The rear end piece of a 55 mm robot joint motor (2,000 a year) closes a tube of 52.5 mm bore that ends at z = 1, measured forwards from the piece's rear face, and is held there by six radial M2 screws at z = 3.3, evenly spaced, the first at 23° (angles run from +x toward +y). At +x and -x the tube has notches 14.5 mm wide, up to z = 3. It carries a stator from z = 6 to 16.1 (20 mm bore, flat 9.4 mm off the axis toward +x, windings back to z = 4.3 between 25 and 41 mm diameter) and two 8 x 16 x 5 bearings starting at z = 5 and 11, for a 49 mm rotor that starts at z = 6 and clears the stator by 0.275 mm. Behind, it takes six M3 screws on 48.5 mm, the first at 30°, that may pass 25.43 N m, a driver on four M2 screws at (0, ±17.6) and ±(14.2, 9.1), seated at z = -1, two 14 mm wide plugs reaching z = 2.5 from x = ±12 outwards, and five thin leads, which come from the windings at 240°, 15 to 16.5 mm off the axis.

The 0.275 mm rotor gap decides how I make this: spigot, stator boss and both bearing seats are turned in one chucking from 6061, and milling follows. The boss is 19.95 mm across, for glue, with a flat that clocks the stator. A 1 mm web between the bearings stops both outer rings.

A well 42 mm across goes down to z = 4, 0.3 mm under the windings. The driver's recess comes up to z = 2.2, so 1.8 mm of floor remains, and 1 mm under the two plug channels, which are 14.5 mm wide. Four lugs in a thin rim carry the driver's screws at z = -1. A slot of 6.5 x 3.4 mm lets the leads out.

The M3 holes are blind, 5 mm deep under a spigot that ends at z = 5.6, so no screw can reach the rotor. The peak torque puts at most 25.43 / (6 × 0.0262) = 162 N on each radial screw. The piece is anodised black.

CAD program (CadQuery, mm):

```python
"""Base."""

from math import atan2, cos, degrees, hypot, radians, sin, tan
import cadquery as cq

BODY_D = 55
EDGE = 0.2  # broken edges
LEAD_IN = 0.3  # chamfer on seats and spigots
BEARING_PRESS = 0.01  # N7 in bores
GLUE_GAP = 0.05
PITCH = {2: 0.4, 3: 0.5, 5: 0.8}  # ISO metric coarse
ROTOR_BEARING = (8, 16, 5)  # 688-ZZ
SCREW_M = 2
SEAM_Z = 1
TUBE_BORE = 52.5
FACE_HOLES = 6
MOUNT_M, MOUNT_ANGLE, MOUNT_MOUTH = 3, 30, 3.4
SIDE_SCREWS = 6
SIDE_ANGLE = 23
SIDE_Z = 3.3
CHANNEL_W, CHANNEL_Z = 14.5, 3
SPIGOT_D, SPIGOT_Z = TUBE_BORE - 0.08, 5.6
REAR_PCD = 48.5
REAR_THREAD_L, REAR_HOLE_L = 4.2, 5  # blind, so that no screw reaches the rotor
RIM_D, RECESS_D, RIM_H, RECESS_Z = 38.5, 37, 1, 2.2
LUGS = [(0, 17.6), (14.2, 9.1), (0, -17.6), (-14.2, -9.1)]  # for a driver's screws
LUG_R, LUG_FILLET, LUG_THREAD_L, LUG_HOLE_L = 1.5, 2, 3, 3.7
CHANNEL_START, CHANNEL_CORNER = 9.5, 2.5
SLOT_R, SLOT_ANGLE, SLOT_L, SLOT_W = 15.6, 240, 6.5, 3.4
SIDE_THREAD_L, SIDE_HOLE_L = 3.3, 4
WELL_D, WELL_Z = 42, 4  # room for the end windings
BOSS_D, BOSS_FLAT, COLLAR_D = 20, 9.4, 22
REAR_BEARING_Z = 5
WEB_T, WEB_BORE = 1, 14.4  # both outer rings stop on it
FRONT_BEARING_Z = REAR_BEARING_Z + ROTOR_BEARING[2] + WEB_T
BOSS_Z = FRONT_BEARING_Z + ROTOR_BEARING[2]
STACK_Z = 6


def polar(r, angle):
    return r * cos(radians(angle)), r * sin(radians(angle))


def angles(count, first=0):
    return [first + k * 360 / count for k in range(count)]


def tap_drill(m):
    return m - PITCH[m]


def turned(*corners):
    """A turned piece, from (diameter, z) or (diameter, z, chamfer)."""
    points = []
    for before, here, after in zip(corners[-1:] + corners[:-1], corners, corners[1:] + corners[:1]):
        corner = cq.Vector(here[0] / 2, here[1])
        if len(here) == 2:
            points.append(corner)
        else:
            points += [corner + (cq.Vector(d / 2, z) - corner).normalized() * here[2] for d, z, *_ in (before, after)]
    return cq.Workplane("XZ").polyline(points).close().revolve(360, (0, 0, 0), (0, 1, 0))


def side_planes(d):
    """Where the radial screws meet a diameter."""
    return [cq.Plane((*polar(d / 2, a), SIDE_Z), (0, 0, 1), (*polar(1, a), 0)) for a in angles(SIDE_SCREWS, SIDE_ANGLE)]


def tapped_hole(m, thread_l, hole_l, mouth=None, pointed=False):
    """The room of a tapped hole that goes down from z = 0."""
    core, mouth = tap_drill(m), mouth or m + 0.1
    point = core / 2 / tan(radians(59)) if pointed else 0
    return turned((0, 0), (mouth, 0), (m, (m - mouth) / 2), (m, -thread_l), (core, -thread_l),
                  (core, -hole_l), (0, -hole_l - point))


def driver_recess():
    """The room for a driver in the base's rear, with four lugs."""
    rear = cq.Workplane("XY", origin=(0, 0, -RIM_H))
    depth = RECESS_Z + RIM_H
    recess = rear.circle(RECESS_D / 2).extrude(depth)
    for x, y in LUGS:
        angle = degrees(atan2(y, x))
        lug = (
            cq.Workplane("XY", origin=(0, 0, -RIM_H))
            .pushPoints([polar(hypot(x, y) + LUG_R, angle)])
            .slot2D(4 * LUG_R, 2 * LUG_R, angle)
            .extrude(depth)
        )
        recess = recess.cut(lug)
    return (
        recess.faces("<Z").wires().toPending()
        .offset2D(-LUG_FILLET)
        .offset2D(LUG_FILLET)
        .extrude(depth, combine=False)
    )


def drill(body, hole, planes):
    """Cut a hole down from each of the planes."""
    for plane in planes:
        body = body.cut(hole.val().moved(cq.Location(plane)))
    return body


seat_d = ROTOR_BEARING[1] - BEARING_PRESS
web_z = REAR_BEARING_Z + ROTOR_BEARING[2]
mounting_hole = tapped_hole(MOUNT_M, REAR_THREAD_L, REAR_HOLE_L, MOUNT_MOUTH)
lug_hole = tapped_hole(SCREW_M, LUG_THREAD_L, LUG_HOLE_L, pointed=True)
side_hole = tapped_hole(SCREW_M, SIDE_THREAD_L + EDGE, SIDE_HOLE_L + EDGE, SCREW_M + 2 * EDGE + 0.2, pointed=True)

base = turned((2 * CHANNEL_START, -RIM_H), (RIM_D, -RIM_H, EDGE / 2), (RIM_D, 0), (BODY_D, 0, LEAD_IN), (BODY_D, SEAM_Z, EDGE / 2),
              (SPIGOT_D, SEAM_Z), (SPIGOT_D, SPIGOT_Z, LEAD_IN), (WELL_D, SPIGOT_Z), (WELL_D, WELL_Z),
              (COLLAR_D, WELL_Z), (COLLAR_D, STACK_Z), (BOSS_D - GLUE_GAP, STACK_Z), (BOSS_D - GLUE_GAP, BOSS_Z, LEAD_IN),
              (seat_d, BOSS_Z, LEAD_IN), (seat_d, FRONT_BEARING_Z), (WEB_BORE, FRONT_BEARING_Z), (WEB_BORE, web_z),
              (seat_d, web_z), (seat_d, RECESS_Z, LEAD_IN), (2 * CHANNEL_START, RECESS_Z))
base = base.cut(driver_recess())

# channels for the driver's plugs
channel_x = CHANNEL_START + BODY_D / 4
channels = (
    cq.Workplane("XY", origin=(0, 0, -RIM_H))
    .pushPoints([(channel_x, 0), (-channel_x, 0)])
    .rect(BODY_D / 2, CHANNEL_W)
    .extrude(CHANNEL_Z + RIM_H)
    .edges("|Z")
    .fillet(CHANNEL_CORNER)
)
base = base.cut(channels)

# way out for the leads
lead_slot = (
    cq.Workplane("XY", origin=(0, 0, RECESS_Z))
    .pushPoints([polar(SLOT_R, SLOT_ANGLE)])
    .slot2D(SLOT_L, SLOT_W, SLOT_ANGLE + 90)
    .extrude(WELL_Z - RECESS_Z)
)
base = base.cut(lead_slot)

# the flat clocks the stator
flat = (
    cq.Workplane("XY", origin=(BOSS_FLAT - GLUE_GAP, 0, STACK_Z))
    .box(BOSS_D, BOSS_D, BOSS_Z - STACK_Z, centered=(False, True, False))
)
base = base.cut(flat)

base = drill(base, mounting_hole, [cq.Plane((*polar(REAR_PCD / 2, a), 0), (1, 0, 0), (0, 0, -1)) for a in angles(FACE_HOLES, MOUNT_ANGLE)])
base = drill(base, lug_hole, [cq.Plane((x, y, -RIM_H), (1, 0, 0), (0, 0, -1)) for x, y in LUGS])
base = drill(base, side_hole, side_planes(SPIGOT_D + 2 * EDGE))

result = base
```
